- Sits between the side edge of a carriage plate and a thin outer blade that hits the end buffer. It must back the blade there.
- Datum: the plate's front face, level with the beam's axis. Sizes run backward and up.
- The plate is 25 mm thick. Its edge has M5 threads 12.5 mm back, 32 mm above and below.
- The buffer is 50 mm across, centred 33 mm back and 6 mm up. It strikes with up to 12 kN.
- A fixed rack passes from 31 to 55 mm back, between 15 and 39 mm up.
- A fixed sensor dog passes 57 mm back.
- Guide blocks stand 5.75 mm out past the plate's edge, more than 41 mm above and below. The blade must clear them.
- 200 a year.

The buffer's centre is 8 mm behind the plate, so most of the blow lands on metal that overhangs. A spacer only as deep as the plate would leave the thin blade to bend alone.

I laser-cut it from 8 mm S235. That thickness carries the blade 2.25 mm clear of the guide blocks. It is 80 mm high, which fits between them, and runs from 4 to 55 mm back, 2 mm short of the passing dog.

The rack takes away the upper rear corner, with 3 mm of clearance, and leaves 52 mm of height there. With the buffer's pressure spread evenly, about 97 N m acts at that line. On 52 x 8 mm this gives 175 MPa even without the blade's help, below the steel's 235 MPa. All corners have 4 mm radii, including the notch's inner one. The spacer is tumbled and blackened.

CAD program (CadQuery, mm):

```python
"""Striker spacer. x runs backward and y up, both from the beam's axis; the plate's front face lies at x = -145."""

import cadquery as cq

CLEARANCE = {3: 3.4, 4: 4.5, 5: 5.5, 6: 6.6, 8: 9, 10: 11}


def row(pitch, count, middle=0):
    return [middle + (k - (count - 1) / 2) * pitch for k in range(count)]


GUIDE_H = 30
RACK = 24
BEAM = 160
FACE_Y = -BEAM / 2
STRIP_T = 10
SEAT_Y = FACE_Y - STRIP_T
RACK_BACK = 39
CARRIAGE_T = 25
BACK_Y = SEAT_Y - GUIDE_H
STRIKER_SCREWS = row(64, 2)
STRIKER_FRONT = -141
SPACER_H, SPACER_T, SPACER_GAP, SPACER_R = 80, 8, 3, 4  # it backs the blade where the buffer strikes, and is notched round the rack
EDGE_Y = BACK_Y - CARRIAGE_T / 2
SPACER_HOLES = [(EDGE_Y, z) for z in STRIKER_SCREWS]

notch = cq.Workplane("XY", origin=(SEAT_Y, RACK_BACK - RACK / 2, 0)).box(
    2 * (RACK + SPACER_GAP), RACK + 2 * SPACER_GAP, SPACER_T, centered=(True, True, False)
)

spacer = (
    cq.Workplane("XY", origin=(STRIKER_FRONT, 0, 0))
    .box(SEAT_Y - STRIKER_FRONT, SPACER_H, SPACER_T, centered=(False, True, False))
    .cut(notch)
    .edges("|Z")
    .fillet(SPACER_R)
    .faces(">Z")
    .workplane(origin=(0, 0, 0))
    .pushPoints(SPACER_HOLES)
    .hole(CLEARANCE[5])
)

result = spacer
```
